Needed: 576,000 sheets a year for the stator of a small servo motor without a sleeve, so that their edges are its outer wall. Inside turns a six-pole rotor, 29 mm across, with about 0.95 T in the gap at 300 Hz; nine coils of 68 turns, in wire 0.4 mm thick, each sit on a tooth of their own, the first at 90°. From the shaft axis, M3 tie screws pass at (±24, 13.5) and (±13.5, −24) mm, 3 mm pins at (±24, −13.5), and insulator pegs of 1.2 mm sit at radius 22.7 on the teeth at 90°, 210° and 330°. The flange is 55 mm square, and heads of M5 screws, 8.5 mm across, must pass the corners at (±22.3, ±22.3).

At 300 Hz, 0.5 mm electrical steel keeps iron loss acceptable, and stamping is the only sensible process for such numbers. Coated strip lets the sheets bond when baked.

The bore is 30 mm, which leaves 0.5 mm round the rotor. Each tooth collects 10.5 mm of gap; at 5.5 mm wide it carries 0.95 × 10.5 / 5.5 = 1.8 T. The flanks are parallel, so that holds along the tooth. Behind the slots at least 3.5 mm of yoke remains beside the tie holes, where half a pole's flux needs 3.1 mm: a magnet spans 45°, or 11.8 mm of gap, and 0.95 × 11.8 / 2 / 1.8 = 3.1.

A slot has about 45 mm². Its two coil sides fill 17 mm², leaving room for insulation. The 2 mm mouth lets the wire in. Outside, the 55 mm square is notched from 18 mm, just clear of the M5 heads.

The model, in CadQuery:

```python
"""Stator lamination."""

import math
import cadquery as cq

SIDE = 55
HALF = SIDE / 2
NOTCH = 18  # the corner notches, which let a key reach the mounting screws, begin here
NOTCH_R = 3
EDGE_R = 1.2
CLEAR = {2.5: 2.9, 3: 3.4}
SHEET = 0.5
TEETH, BORE_D, TOOTH_W = 9, 30, 5.5
SLOT_MOUTH, SLOT_NECK, SLOT_IN, SLOT_OUT, SLOT_R, SLOT_FLOOR_R = 2, 15.7, 16.4, 22, 0.6, 1.3
TIE_OUT, TIE_IN = 24, 13.5
TIES = [(TIE_OUT, TIE_IN), (-TIE_OUT, TIE_IN), (TIE_IN, -TIE_OUT), (-TIE_IN, -TIE_OUT)]
STACKING_HOLES = [(TIE_OUT, -TIE_IN), (-TIE_OUT, -TIE_IN)]  # for the pins of the bonding fixture
DOWEL_D = 3
DOWEL_PLAY = 0.1
PEG_R = 22.7
PEG_D = 1.2


def tan(degrees):
    return math.tan(math.radians(degrees))


def polar(radius, degrees):
    return radius * math.cos(math.radians(degrees)), radius * math.sin(math.radians(degrees))


def mirrored(half):
    """The corners of a symmetric outline, from those of its right half."""
    return half + [(-x, y, r) for x, y, r in reversed(half)]


def rounded(corners):
    """A plate as thick as the sheet, through corners (x, y, radius)."""
    plate = cq.Workplane("XY").polyline([c[:2] for c in corners]).close().extrude(SHEET)
    for x, y, r in corners:
        if r:
            plate = plate.edges(cq.selectors.NearestToPointSelector((x, y, SHEET / 2))).fillet(r)
    return plate


def cross(half=HALF, notch=NOTCH):
    """The square with notched corners that runs through the motor."""
    return mirrored([(notch, -half, EDGE_R), (notch, -notch, NOTCH_R), (half, -notch, EDGE_R),
                     (half, notch, EDGE_R), (notch, notch, NOTCH_R), (notch, half, EDGE_R)])


TOOTH_ANGLES = [90 + 360 / TEETH * k for k in range(TEETH)]
SLOT_ANGLES = [a + 180 / TEETH for a in TOOTH_ANGLES]
PEGS = [polar(PEG_R, a) for a in TOOTH_ANGLES[::3]]


def slot_half_width(radius):
    """Between the parallel flanks of two teeth."""
    return radius * tan(180 / TEETH) - TOOTH_W / 2 / math.cos(math.pi / TEETH)


def slot_corners():
    """A slot along +x, from its mouth in the bore."""
    half = [
        (BORE_D / 2 - 1, SLOT_MOUTH / 2, 0),
        (SLOT_NECK, SLOT_MOUTH / 2, 0.3),
        (SLOT_IN, slot_half_width(SLOT_IN), SLOT_R),
        (SLOT_OUT, slot_half_width(SLOT_OUT), SLOT_FLOOR_R),
    ]
    return [(x, -y, r) for x, y, r in half] + half[::-1]


sheet = rounded(cross()).faces(">Z").workplane(origin=(0, 0, 0)).hole(BORE_D)

slot = rounded(slot_corners())
for angle in SLOT_ANGLES:
    sheet = sheet.cut(slot.rotate((0, 0, 0), (0, 0, 1), angle))

for places, d in ((TIES, CLEAR[3]), (STACKING_HOLES, DOWEL_D + DOWEL_PLAY), (PEGS, PEG_D + 0.1)):
    sheet = sheet.faces(">Z").workplane(origin=(0, 0, 0)).pushPoints(places).hole(d)

result = sheet
```
